- Job: joins a pair of swivel casters to the thin floor sheet of an indoor delivery robot.
- Datum: the robot's centreline, on the line through both swivels.
- Above: a flat 3 mm steel floor sheet, which may be welded.
- Below: two caster plates, 60 × 60 × 2.5 mm, centred 162 mm to each side, each with four M6 screws on a 46 mm square. The screws are 8 mm long under the head.
- Load: up to 350 N upward at a caster, whose wheel trails its swivel by 29 mm. The body's weight comes down 195 mm from the centreline, 48 or 60 mm behind the swivel line.
- Room: nuts under the sheet begin 35.6 mm ahead of the swivel line; the side flanges stand 245 mm out.
- Dry indoor floors, some wet mopping.
- 200 a year.

The floor sheet is too thin to hold caster screws: 3 mm gives an M6 thread three turns. A bar under it gives the thread depth and spreads the load.

I take 70 × 6 mm flat bar in S235, which welds to the sheet. It is sawn to 390 mm and tapped in a jig, with no other machining. The 8 mm screws pass 2.5 mm of plate and use 5.5 of the bar's 6 mm.

The width of 70 leaves 5 mm beside each caster plate and stays 0.6 mm clear of the nuts ahead. The length runs 3 mm past the outer plates.

With a wheel swung inward, 350 N acts 62 mm inside the body load: 21.7 N m. Across two holes, 58 × 6² / 6 = 348 mm³ are left, so the bar alone would see 62 MPa. The eight holes lie symmetrically, so the bar can't be fitted the wrong way round.

CAD program (CadQuery, mm):

```python
"""Caster beam. Flat bar, tapped for two casters."""

import cadquery as cq

LEFT, RIGHT = -1, 1
SIDES = (LEFT, RIGHT)
T_BEAM = 6
CASTER_Y = 162
CASTER_HOLES = 46
BEAM_W, BEAM_HALF = 70, 195

BEAM_HOLES = [
    (u * CASTER_HOLES / 2, s * CASTER_Y + v * CASTER_HOLES / 2)
    for s in SIDES
    for u in SIDES
    for v in SIDES
]

beam = (
    cq.Workplane("XY")
    .box(BEAM_W, 2 * BEAM_HALF, T_BEAM, centered=(True, True, False))
    .faces(">Z")
    .workplane()
    .pushPoints(BEAM_HOLES)
    .hole(2 * 3)
)

result = beam
```
